This part carries a robot's driven wheel on an arm plate 10 mm thick, so that the gearbox behind the plate gives torque only. Along the axle from the plate's outer face, a 6006 bearing (55 x 13 mm) that fixes the shaft endwise lies at 7 mm, a 6206 (62 x 16 mm) that must float at 41 mm, and a 40 x 68 x 7 mm seal outside them; the wheel's flange starts at 74 mm, and a locknut at the inner end needs a 58 mm socket. The plate has a 90.6 mm hole and four 9 mm holes on a 125 mm circle, and the gearbox behind it centres on an 80 mm spigot 4 mm long. The tyre's 1.5 kN acts at 79 mm, with 0.9 kN sideways at 175 mm radius, in frost and spray, and ten are needed a year.

Both bearings and the seal have to run on one line, so their seats are turned in one chucking from the wheel's side. That sets the order of diameters: 68 mm for the seal, 62.02 for the floating bearing, a 56 mm passage, then 55.02 for the locating one. No ring is pushed through another's seat.

The 6006 sits between a 4 mm lip and a circlip. The 6206 stands 0.5 mm off its shoulder and can slide. Both outer rings are a sliding fit, because aluminium shrinks more than steel in frost and would squeeze a tight ring.

I turn it from 6061-T6. The flange is 148 mm across and 16 mm thick, with four M8 threads, so the screws clamp gearbox, arm and housing together. A 90 mm boss reaches through the plate and takes the gearbox's spigot, which centres the gearbox on the shaft without relying on the plate's hole. Inside the boss, a 66 mm bore leaves room for the locknut's socket.

The model, in build123d:

```python
"""Hub housing. From the wheel's side its bore steps down: the seal's seat, the floating bearing's, a passage, the locating bearing's, the lip."""

import math
from build123d import *

BEARING_Z = (7, 41)
LOCATING_W = 13
LOCATING_BORE = 55.02
HOUSING_BORE = 62.02
FLOAT = 0.5
SEAL_OD = 68
SEAL_W = 7
HOUSING_L = 70
HOUSING_D, HOUSING_FLANGE, HOUSING_T, HOUSING_NECK, HOUSING_LIP = 82, 148, 16, 50, 4
SOCKET_ROOM, PASSAGE_D, PASSAGE_Z = 66, 56, 27  # for the locknut's socket, which is 58 across; for the 6006 on its way in
CLIP_D = 58
CLIP_SLOT = 2.15
SPIGOT_D = 80
REDUCER_PCD = 125
BOSS_D = 90
BOSS_L = 9.5
REGISTER = 4
BASE = (Align.CENTER, Align.CENTER, Align.MIN)


def ring(circle, count, start=0, z=0):
    return [(circle / 2 * math.cos(math.radians(start + k * 360 / count)), circle / 2 * math.sin(math.radians(start + k * 360 / count)), z) for k in range(count)]


seal, bore, passage, seat, neck, room = (d / 2 for d in (SEAL_OD, HOUSING_BORE, PASSAGE_D, LOCATING_BORE, HOUSING_NECK, SOCKET_ROOM))
register, boss, shoulder, lip = SPIGOT_D / 2, BOSS_D / 2, BEARING_Z[1] - FLOAT, BEARING_Z[0] - HOUSING_LIP
with BuildPart() as housing:
    with BuildSketch(Plane.XZ):
        Polygon((room, REGISTER - BOSS_L), (register, REGISTER - BOSS_L), (register, 0.5 - BOSS_L), (register + 0.5, -BOSS_L), (boss - 1, -BOSS_L), (boss, 1 - BOSS_L),
                (boss, 0), (HOUSING_FLANGE / 2 - 1, 0), (HOUSING_FLANGE / 2, 1),
                (HOUSING_FLANGE / 2, HOUSING_T - 1), (HOUSING_FLANGE / 2 - 1, HOUSING_T), (HOUSING_D / 2 + 4, HOUSING_T), (HOUSING_D / 2, HOUSING_T + 4),
                (HOUSING_D / 2, HOUSING_L - 1), (HOUSING_D / 2 - 1, HOUSING_L), (seal + 0.5, HOUSING_L), (seal, HOUSING_L - 1), (seal, HOUSING_L - SEAL_W),
                (bore + 0.5, HOUSING_L - SEAL_W), (bore, HOUSING_L - SEAL_W - 1), (bore, shoulder), (passage + 1, shoulder), (passage, shoulder - 1), (passage, PASSAGE_Z),
                (seat, PASSAGE_Z - 1.5), (seat, BEARING_Z[0]), (neck, BEARING_Z[0]), (neck, lip), (room, lip), align=None)
    revolve(axis=Axis.Z)
    with Locations((0, 0, BEARING_Z[0] + LOCATING_W)):
        Cylinder(CLIP_D / 2, CLIP_SLOT, align=BASE, mode=Mode.SUBTRACT)
    with Locations(*ring(REDUCER_PCD, 4, 45)):
        Hole(8 / 2)

result = housing.part
```
